- Foot of a microplate magazine on one long side; it bears the catch that holds up the stack. 400 a year.
- Datum (mm): stack's axis at the seat; x along the block, y outward, z up.
- Catch: steel, 90 long, on two 3 × 16 pins at y 50, z −1.2. 25 N on its lip, 8 inboard of the pins, turns it inward; its tail, 40 long, must then stop at y 49.5. An electromagnet outside swings it 13° open, where it must stop too. Closed, its inner top edge is at y 43.4, z 6.5, and its tail's top at z 11.2.
- Spring: 3 across, pressing down on the catch at y 46.4, upper end at z 18.5.
- End walls: M3 threads at (±52, 50) from z 16 up; 114.4 between them below z 16, 78 above.
- Seat opening: 114.8 long; its edge at y 54 locates the block.
- Plates pass at y 42.74, from above and below.
- A pane stands on the block at z 38.5.
- On a bench, the lip (z 6) must be 11 up.

The block has to stop the catch in both directions without blocking the magnet. A bay 90.8 mm long is milled right through, so the magnet faces the catch directly. Aluminium also keeps the magnet's field in the steel catch.

A recess in the bay's roof takes the catch's tail. Under load the tail bears on the recess's inner wall: 25 × 8 = 200 N mm, or about 19 N at 10.7 mm above the pins. When the catch opens, its inner top edge meets the roof at 13 degrees.

The section, 10.8 mm thick with its lead-ins, is the same all along, so it is extruded in 6063, sawn to 114 mm, milled and powder-coated. The pin holes are plugged for the coating: they are only 0.02 mm over the pins, and a coat of 0.06 mm would close them. The guide face stands at y = 43.2, 0.46 mm from the plate, and slopes back at top and bottom.

The pins slide in from the ends and stop at x = 50.3. The M3 screws at x = 52 then block their way out, so nothing is pressed and the catch comes out for cleaning. The underside is at z = −5, which puts the lip 11 mm above a bench.

The part in build123d (millimetres):

```python
"""Catch block. Sill and catch bearing of one long side, drawn for the far one. The bay's roof stops the catch both ways."""

from build123d import *

MAG_Y = 54
GUIDE_Y = 43.2
WINDOW_X = 39
SILL_Z = 38.5
LEAD_IN, FUNNEL = 1.5, (2.4, 9)                 # for plates from above, and from below (out, up)
PORT_X = 52
PORT_Y = 50
BLOCK_Z = -5
BLOCK_X = 57
BLOCK_TOP = 16
BLOCK_LEAD = 1
LIP, LIP_RAMP, CATCH_PIN, CATCH_SWING = (41.65, 6), (42.9, 0.5), (50, -1.2), 13
CATCH_X = 45
TAIL_X = 20
TAIL_Y = 49.5
CATCH_PIN_D = 3
CATCH_TOP = LIP[1] + LIP_RAMP[1] - CATCH_PIN[1]
SILL_X, BAY_X, RECESS = WINDOW_X - 0.2, CATCH_X + 0.4, (2 * TAIL_X + 2, 10, 11.7)
BAY_Z = CATCH_PIN[1] + Vector(sum(LIP_RAMP) - CATCH_PIN[0], CATCH_TOP).rotate(Axis.Z, -CATCH_SWING).Y
SPRING_Y = 46.4
SPRING_Z = 0.5
SPRING_L = 18
SPRING_SEAT = 3.5
DOWEL_FIT = 0.02                                # the catch pins' holes are reamed so much over, so that the pins slide
FACING = {"+z": Rot(0, 0, 0), "-z": Rot(180, 0, 0), "-y": Rot(90, 0, 0), "+y": Rot(-90, 0, 0), "+x": Rot(0, 90, 0), "-x": Rot(0, -90, 0)}
CUT = Mode.SUBTRACT


def spots(points, level=0, out="+z"):
    """Places on the face that looks toward `out` at that level; the points give the other two axes."""
    k = "xyz".index(out[1])
    return [Pos(*p[:k], level, *p[k:]) * FACING[out] for p in points]


def row(xs, y=0):
    return [(x, y) for x in xs]


def both(size):
    return -size, size


def block(x, y, z, mode=Mode.ADD):
    with Locations((sum(x) / 2, sum(y) / 2, sum(z) / 2)):
        Box(abs(x[1] - x[0]), abs(y[1] - y[0]), abs(z[1] - z[0]), mode=mode)


def drill(places, d, depth):
    with Locations(*places):
        Cylinder(d / 2, depth, align=(Align.CENTER, Align.CENTER, Align.MAX), mode=CUT)


def sink(places, d, depth):
    """A clearance hole, countersunk for ISO 10642."""
    drill(places, {3: 3.4, 4: 4.5, 5: 5.5}[d], depth)
    with Locations(*places):
        Cone(0, 1.12 * d, 1.12 * d, align=(Align.CENTER, Align.CENTER, Align.MAX), mode=CUT)


def block_section():
    with BuildSketch() as section:
        Polygon((GUIDE_Y + FUNNEL[0], BLOCK_Z), (MAG_Y - BLOCK_LEAD, BLOCK_Z), (MAG_Y, BLOCK_Z + BLOCK_LEAD), (MAG_Y, SILL_Z),
                (GUIDE_Y + LEAD_IN, SILL_Z), (GUIDE_Y, SILL_Z - LEAD_IN), (GUIDE_Y, BLOCK_Z + FUNNEL[1]), align=None)
    return section.sketch


across, (length, width, top) = (GUIDE_Y, MAG_Y), RECESS
with BuildPart() as sill:
    extrude(Plane.YZ * block_section(), BLOCK_X, both=True)
    for side in (-1, 1):
        block((side * SILL_X, side * BLOCK_X), across, (BLOCK_TOP, SILL_Z), CUT)
    with BuildSketch(Plane.XZ):
        Polygon((BLOCK_X - BLOCK_LEAD, BLOCK_Z), (BLOCK_X, BLOCK_Z), (BLOCK_X, BLOCK_Z + BLOCK_LEAD), align=None)
        mirror(about=Plane.YZ)
    extrude(amount=-MAG_Y, mode=CUT)
    block(both(BAY_X), across, (BLOCK_Z, BAY_Z), CUT)
    with BuildSketch(Plane.XY.offset(BAY_Z)), Locations((0, TAIL_Y + width / 2)):
        SlotCenterToCenter(length, width)
    extrude(amount=top - BAY_Z, mode=CUT)
    sink(spots(row(both(PORT_X), PORT_Y), BLOCK_Z, "-z"), 3, BLOCK_TOP - BLOCK_Z)
    # The catch's pins slide in, and the screws keep them there
    drill(spots([CATCH_PIN], BLOCK_X, "+x"), CATCH_PIN_D + DOWEL_FIT, 2 * BLOCK_X)
    drill(spots([(0, SPRING_Y)], BAY_Z, "-z"), SPRING_SEAT, SPRING_Z + SPRING_L - BAY_Z)

result = sill.part
```
